Please design the rail that does the gripping in a telescoping tripod leg. Two rails hang side by side from hinges, and a wooden lower leg slides between them. Distances run down the leg from the hinge axis; sideways, from the rail's own centre line.

The top enters a brass cup, 17 mm bore and 28 mm deep, with its mouth at 46 mm. A 3 mm rivet crosses it at 32 mm. At 190 mm a bracket ties both rails together, with a 3.5 mm wood screw entering 11.5 mm from the tripod's inner side.

The lower leg is 17.5 mm thick. Its edge lies 7.5 mm from your centre line and has a groove 8.5 mm wide and 3.5 mm deep. Its upper end travels from 180 to 671 mm. At 704 mm a hand screw pushes the rail towards the leg with about 400 N, through a 17 mm wide plate resting 10.5 mm from the centre line. A band leaves 18.6 mm for the rail's thickness. Friction must hold 150 N along the leg. Stay above 900 mm. Dry rooms, in plain sight, 1,500 a year.

The rail must guide the leg, yet bend easily so that the screw's force reaches it. Mahogany with the grain lengthwise does both. It is a planed strip, routed on both faces and drilled in a jig.

The section is 18 mm thick and 21 mm wide, including a tongue of 8 × 3 mm that leaves 0.5 mm of play in the groove. Between bracket and screw, 514 mm apart, the strip bends with less than 2 N per millimetre, so almost all of the 400 N arrives at the leg.

The faces beside the tongue are cut back 0.4 mm down to about 620 mm. Only the last 188 mm grips, where the screw presses, and the leg slides freely above. The rail ends at 810 mm, which still overlaps the extended leg by 139 mm.

A round tenon, 16.8 × 27 mm, leaves 0.1 mm all round for epoxy in the cup. The outer edges are rounded to 6 mm for the hand.

The part in OpenSCAD (millimetres):

```openscad
/* Clamp rail. The origin is on the hinge axis and the rail's centre line; z points up the leg, so distances down it are negative.
x points to the tripod's outer side, and the tongue faces -y, towards the lower leg. */

$fn = 96;
eps = 0.01;

RAIL_W = 21;
RAIL_T = 18;
RAIL_ROUND = 6;
RAIL_END = 810;
WOOD_BEVEL = 1;
TONGUE_W = 8;
TONGUE_H = 3;
// a rail grips only below RAIL_LAND; above, it is eased off the leg
RAIL_LAND = 620;
RAIL_EASE = 0.4;
EASE_R = 5;
FERRULE_END = 46;
RIVET_Z = 32;
RIVET_D = 3;
TENON_D = 16.8;
TENON_L = 27;
BRACKET_SCREW_LENGTH = 16;
BRACKET_SCREW_PILOT = 2.5;
BRACKET_Z = 190;
BRACKET_T = 4.5;

// A hole from a point along +x, with the drill's point.
module hole(at, d, depth) {
    tip = depth + d / 2 / tan(59);
    translate(at)
        rotate([0, 90, 0])
            rotate_extrude()
                polygon([[0, -eps], [d / 2, -eps], [d / 2, depth], [0, tip]]);
}

module profile() {
    front = TONGUE_H - RAIL_W / 2;
    hull() {
        for (side = [-1, 1])
            translate([side * (RAIL_T / 2 - RAIL_ROUND), RAIL_W / 2 - RAIL_ROUND])
                circle(r = RAIL_ROUND);
        polygon([
            [-RAIL_T / 2, front + WOOD_BEVEL],
            [-RAIL_T / 2 + WOOD_BEVEL, front],
            [RAIL_T / 2 - WOOD_BEVEL, front],
            [RAIL_T / 2, front + WOOD_BEVEL]
        ]);
    }
    // tongue
    translate([-TONGUE_W / 2, -RAIL_W / 2])
        square([TONGUE_W, TONGUE_H + eps]);
}

module ease() {
    rotate([90, 0, 90])
        linear_extrude(RAIL_T - TONGUE_W)
            hull()
                for (z = [-RAIL_LAND, 0])
                    translate([TONGUE_H + RAIL_EASE - RAIL_W / 2 - EASE_R, z])
                        circle(r = EASE_R);
}

module rail() {
    difference() {
        translate([0, 0, -RAIL_END])
            linear_extrude(RAIL_END - FERRULE_END)
                profile();
        for (x = [TONGUE_W / 2, TONGUE_W / 2 - RAIL_T])
            translate([x, 0, 0])
                ease();
    }
}

module tenon() {
    translate([0, 0, -FERRULE_END])
        cylinder(d = TENON_D, h = TENON_L);
}

// Place, diameter and depth, for the rivet and the bracket's screw.
rail_holes = [
    [[-TENON_D / 2, 0, -RIVET_Z], RIVET_D + 0.1, TENON_D + 1],
    [[-RAIL_T / 2, 0, -BRACKET_Z], BRACKET_SCREW_PILOT, BRACKET_SCREW_LENGTH - BRACKET_T + 1]
];

difference() {
    union() {
        rail();
        tenon();
    }
    for (place = rail_holes)
        hole(place[0], place[1], place[2]);
}
```
